- One of two lugs by which an actuator lifts a snow plough.
- Datum: axis of the plough's 31.75 mm square backing tube; x forward, z up. The lug is welded to the tube.
- Pin: an 11.9 mm steel sleeve across both lugs, at x −40, z −42 when the plough hangs.
- Actuator: pulls the pin up and rearward at 41 degrees to the horizontal. It holds 5,000 N, half on each lug.
- The ground must be able to raise the plough with the actuator still: the pin needs 14 mm of free travel along the line of pull.
- Wet snow, salt and grit.
- 1,000 a year, two per plough.

Free travel along the line of pull means a slot, not a hole. It is 12.3 mm wide, 14 mm between end centres and tilted 41 degrees. The plough hangs with the pin in the upper end. When the ground lifts the edge, the lug rises and the pin moves down the slot.

The lug is laser-cut from 4.76 mm S235. At 2,500 N the pin presses on 11.9 × 4.76 mm with 44 MPa. At least 11 mm of plate remains beyond the slot's upper end. Tearing out would shear two such strips, at 2,500 / (2 × 11 × 4.76) = 24 MPa.

A notch fits the tube's lower rear corner, so the lug locates itself and is welded on two faces: 26 mm up the back and 28 mm underneath. The two free corners are rounded to 15 mm.

The part in CadQuery (millimetres):

```python
"""Plough ear. The plough hangs in the upper end of the slot. Origin on the plough's pivot, 209 behind and 22 below the tube's axis."""

import math
import cadquery as cq

PLATE = 4.76
PLOUGH_X = 471
PLOUGH_Z = 182
TUBE = 31.75
TUBE_X = 209
TUBE_Z = 22
TUBE_REAR, TUBE_UNDER = TUBE_X - TUBE / 2, TUBE_Z - TUBE / 2
UPPER_PIN, LOWER_PIN = (477, 304), (640, 162)
FLOAT = 14
FLOAT_SLOT = 12.3
RAM_SLOPE = math.degrees(math.atan2(LOWER_PIN[1] - UPPER_PIN[1], LOWER_PIN[0] - UPPER_PIN[0]))


def polar(r, degrees, centre=(0, 0)):
    return centre[0] + r * math.cos(math.radians(degrees)), centre[1] + r * math.sin(math.radians(degrees))


pin = LOWER_PIN[0] - PLOUGH_X, LOWER_PIN[1] - PLOUGH_Z
x, z = pin
slot = (
    cq.Workplane("XZ")
    .pushPoints([polar(FLOAT / 2, RAM_SLOPE, pin)])
    .slot2D(FLOAT + FLOAT_SLOT, FLOAT_SLOT, RAM_SLOPE)
    .extrude(PLATE, both=True)
)
plate = (
    cq.Workplane("XZ")
    .polyline([(TUBE_REAR, TUBE_Z + 10), (x - 25, z - 2), (x + 10, z - 33), (TUBE_X + 12, TUBE_UNDER - 6), (TUBE_X + 12, TUBE_UNDER), (TUBE_REAR, TUBE_UNDER)])
    .close()
    .extrude(PLATE / 2, both=True)
    .edges("|Y")
    .edges("<X or <Z")
    .fillet(15)
    .cut(slot)
)

result = plate
```
